This is the moving frame that presses a power cable against a copper bar. An M8 × 1.25 screw runs in it and pushes on the bar's front face, so the frame is drawn forward and squeezes the cable behind the bar with 8 kN.

Datum: screw axis and the bar's back face. The bar is 14 wide and 7 thick, with 2.15 mm corners. Fully open, a round gauge of 14.2 diameter must pass behind it.

A plastic chamber, 21.1 wide and 17.6 long along the cable, guides the frame and stops it turning. It reaches 29.8 in front of the datum and 18.6 behind. Toward the cable mouth, 7.2 to 10.8 from the axis, a slot 10 wide runs on to 28 behind. Its edge nearer the axis, where it leaves the chamber's back, is bevelled 1.6 at 45 degrees.

The cable way is 14.8 wide, with a round back 14.6 behind the bar. A 3.2 mm conductor must never slip in behind the raised frame. Dry cabinet; 200,000 a year.

At 200,000 a year, a frame folded from one strip in a progressive die suits the job. I use 3 mm S355MC, a cold-forming grade that takes the 2.4 mm inside bends: 14.5 mm inside plus two walls makes 20.5 mm, which slides in the chamber without turning.

One 3 mm lip would bend open under 8 kN. Two lips overlap instead, with the inner tip under the outer bend and one thread through both. That gives 6 mm of steel, 4.8 turns.

The inside height leaves 15.5 mm behind the bar when open. Toward the mouth, an apron 9.5 mm wide runs 9.2 mm behind the floor. With the frame raised it leaves gaps of about 2.6 mm, too small for the 3.2 mm conductor. The side walls are relieved beside it so that it can be bent.

Six coined grooves across the cable grip the strands. The yoke is case hardened, then zinc-flake coated. Stress is estimated at 600 to 750 MPa and must be tested.

The model, in build123d:

```python
"""Yoke. Origin on the floor's inner face under the screw, lips up, the cable along Y. The inner lip's tip lies under the outer
lip's bend, and one thread runs through both: under load they spring, follow the cable and jam the screw."""

from build123d import *

BAR_T = 7
STRIP, BEND_R, YOKE_W, YOKE_IN, OPENING = 3, 2.4, 17, 14.5, 15.5
LIP_GAP, INNER_TIP, OUTER_TIP = 0.5, 6.2, 8.5
APRON_AT, APRON_L, APRON_W, WAIST, WAIST_R = 10.5, 9.2, 9.5, 4.5, 1.5
TEETH, TOOTH_PITCH, TOOTH_L, TOOTH_W, TOOTH_DEEP = 6, 2, 9, 1, 0.2
INNER_LIP = OPENING + BAR_T + 0.5
OUTER_LIP = INNER_LIP + STRIP + LIP_GAP
YOKE_TOP = OUTER_LIP + STRIP
APRON_ROOT = APRON_AT - STRIP - BEND_R
TEETH_AT = (APRON_ROOT - YOKE_W / 2) / 2
THREAD = 8
UP = (Align.CENTER, Align.CENTER, Align.MIN)

mid, x = STRIP / 2, (YOKE_IN + STRIP) / 2
with BuildPart() as yoke:
    with BuildSketch(Plane.XZ):
        with BuildLine():
            FilletPolyline((INNER_TIP, INNER_LIP + mid), (-x, INNER_LIP + mid), (-x, -mid), (x, -mid), (x, OUTER_LIP + mid),
                           (-OUTER_TIP, OUTER_LIP + mid), radius=BEND_R + mid)
        trace(line_width=STRIP)
    extrude(amount=YOKE_W / 2, both=True)
    with BuildSketch(Plane.YZ):  # relief for the apron's bend
        with Locations((APRON_ROOT, WAIST)):
            RectangleRounded(YOKE_W, YOKE_W, WAIST_R, align=(Align.MIN, Align.MAX))
    extrude(amount=YOKE_IN, both=True, mode=Mode.SUBTRACT)
    with BuildSketch(Plane.YZ):  # the apron shuts the way behind the floor as the yoke rises
        with BuildLine():
            FilletPolyline((0, -mid), (APRON_AT - mid, -mid), (APRON_AT - mid, -STRIP - APRON_L), radius=BEND_R + mid)
        trace(line_width=STRIP)
    extrude(amount=APRON_W / 2, both=True)
    with BuildSketch():  # serrations, coined across the cable
        with Locations((0, TEETH_AT)), GridLocations(0, TOOTH_PITCH, 1, TEETH):
            Rectangle(TOOTH_L, TOOTH_W)
    extrude(amount=-TOOTH_DEEP, mode=Mode.SUBTRACT)
    with Locations((0, 0, INNER_LIP)):
        Cylinder(THREAD / 2, YOKE_TOP - INNER_LIP, align=UP, mode=Mode.SUBTRACT)

result = yoke.part
```
